Behind the knuckle of a powered thumb, the tail of the motor housing swings in the open near electrical contacts. Cover that place. The cover stays still, must come off by hand without tools, and should not fall off in use.

All sizes are from the knuckle axis. The fixed base is 16 mm wide. Each cheek has two 2 mm holes, 4.2 and 9 mm behind the axis and 4.1 mm below it, free for your use from outside to a depth of 0.6 mm; pegs fill the rest. The tail is 10.4 mm wide and sweeps a radius of 18 mm.

With the thumb fully open, the housing's wider shoulder, at 19.7 mm radius, stands 28° above the level line behind the axis. It moves upwards from there. A round pivot stands 6.5 mm below the axis and must stay free. The cover can only go on from behind. One per hand, 100 a year.

It needs thin curved walls and cheeks that spring, at 100 a year, so I print it in PA12 powder.

The shell is part of a drum about the knuckle axis. Its inside radius is 18.4 mm, 0.4 mm outside the tail's sweep, and its wall is 1.4 mm. It ends 27° above level, just under the open housing's shoulder, and 5.4 mm below the axis, 1.1 mm above the pivot. When the thumb is fully bent the tail rises past the upper lip and leaves a gap there; a fixed cover can't follow it.

Two cheeks reach forward over the base with 0.15 mm of play each. Ramped studs on them snap into the cheeks' holes. They rise at 30° for fitting and 55° for removal, so the cover goes on more easily than it comes off. A shallow recess at each cheek's edge takes a fingernail.

The model, in CadQuery:

```python
"""Thumb shroud."""

import math
import cadquery as cq

BASE_W = 16
PEG_HOLES, PEG_D = ((4.2, -4.1), (9, -4.1)), 2
LUG_R = 3.2
SHROUD_R, SHROUD_WALL, SHROUD_X, SHROUD_LIP, SHROUD_BOTTOM, SHROUD_EDGE = 19.8, 1.4, 10.2, 27, -5.4, 4.5
SHROUD_PLAY, STUD_W, STUD_GRIP, STUD_IN, STUD_OUT = 0.15, 1, (0.55, 0.35), 30, 55  # each cheek spreads with 2.5 N: 5 N on and 15 N off


def polar(r, angle):
    return r * math.cos(math.radians(angle)), r * math.sin(math.radians(angle))


inside = BASE_W / 2 + SHROUD_PLAY
room = (
    cq.Workplane("YZ")
    .circle(SHROUD_R - SHROUD_WALL)
    .extrude(inside, both=True)
    .edges("%CIRCLE")
    .fillet(SHROUD_EDGE - SHROUD_WALL)
)
profile = (
    cq.Workplane("YZ")
    .polyline([polar(LUG_R, 230), (3.5, SHROUD_BOTTOM), (25, SHROUD_BOTTOM), polar(25, SHROUD_LIP - 2), polar(SHROUD_R, SHROUD_LIP),
               (4.5, LUG_R + 0.3), polar(LUG_R, 95)])
    .close()
    .extrude(SHROUD_X + 1, both=True)
    .union(cq.Workplane("YZ").circle(LUG_R).extrude(SHROUD_X + 1, both=True))
)
shroud = (
    cq.Workplane("YZ")
    .circle(SHROUD_R)
    .extrude(SHROUD_X, both=True)
    .edges("%CIRCLE")
    .fillet(SHROUD_EDGE)
    .cut(room)
    .intersect(profile)
)

ramp, catch = (1 / math.tan(math.radians(angle)) for angle in (STUD_IN, STUD_OUT))
for s in (-1, 1):
    for (y, z), grip in zip(PEG_HOLES, STUD_GRIP):  # ramped studs snap into the base
        high, crest = grip + SHROUD_PLAY, y + math.sqrt(PEG_D ** 2 - STUD_W ** 2) / 2 - 0.05 - grip * catch
        stud = [(inside, crest + high * catch), (inside - high, crest), (inside - high, crest - 0.15), (inside, crest - 0.15 - high * ramp)]
        shroud = shroud.union(
            cq.Workplane("XY", origin=(0, 0, z))
            .polyline([(s * u, v) for u, v in stud])
            .close()
            .extrude(STUD_W / 2, both=True)
        )
    shroud = shroud.cut(  # a fingernail lifts the cheek here
        cq.Workplane("YZ", origin=(s * inside, 0, 0))
        .moveTo(-LUG_R - 1, -LUG_R)
        .lineTo(-1, -LUG_R)
        .lineTo(-1, 0.5)
        .lineTo(-LUG_R - 1, 0.5)
        .close()
        .extrude(s * 0.8)
    )

result = shroud
```
